- Connects a busbar with the disconnector contact below it, in the gas tank of a 12 kV switchgear.
- Datum, in mm: the centre of the contact's end face, which looks rearward and has an M16 thread.
- The busbar runs level, 380 higher. It is 80 high, its rear face lies in the same plane as the contact's end, and it has two holes of 13.5 at 15 either side of the centre line.
- To one side the earthed tank wall is 157 away; to the other, the next phase's centre line is 210 away. Bare live metal keeps 125 from both.
- 1250 A continuously. At 63 kA peak the neighbouring phase pushes sideways with up to 3.8 kN a metre.
- Nitrogen at 0.2 bar, no fan, room up to 40 °C.
- 200 a year.

Both joints lie in one plane, so a straight piece of flat copper does it: sawn to 440 mm and drilled, with no bend.

The tank wall limits the width. Of the 157 mm beside the centre line, 125 must stay free, so the bar may reach 32 mm to that side. At 60 mm wide it reaches 30 and leaves 127 mm. With 10 mm of thickness the section is 600 mm² and carries 1250 / 600 = 2.1 A/mm².

The bar stands with its width across the phases, which is also the stiff way for the short-circuit push: 3.8 × 380² / 8 / (10 × 60² / 6) = 11 MPa.

It ends 30 mm beyond the middle of each joint. One hole of 17.5 mm takes the M16 bolt, two of 13.5 mm match the busbar. The ends have 10 mm corners, as sharp ones would raise the field toward the wall.

Without a fan much of the heat has to leave by radiation, so the bar is painted matt black. Only the contact areas stay bright.

The model, in FreeCAD:

```python
"""Dropper C."""

import FreeCAD as App
import Part
from FreeCAD import Vector

BACK = Vector(0, 1, 0)
SIDES = (-1, 1)
SWITCH_Z = 1630
BUS_Z = 2010
BAR_T = 10
BAR_W = 60
LAP_PITCH = 30
BAR_CORNER = 10
M12_CLEAR = 13.5
M16_CLEAR = 17.5


def hole(d, x, z):
    return Part.makeCylinder(d / 2, BAR_T + 2, Vector(x, -1, z), BACK)


# Copper 60 x 10, with round corners at its ends.
rise = BUS_Z - SWITCH_Z
bar = Part.makeBox(BAR_W, BAR_T, rise + BAR_W, Vector(-BAR_W / 2, 0, -BAR_W / 2))
ends = [e for e in bar.Edges if abs(e.Length - BAR_T) < 1e-6]
bar = bar.makeFillet(BAR_CORNER, ends)

holes = [hole(M16_CLEAR, 0, 0)]
holes += [hole(M12_CLEAR, s * LAP_PITCH / 2, rise) for s in SIDES]

result = bar.cut(holes)
Part.show(result)
```
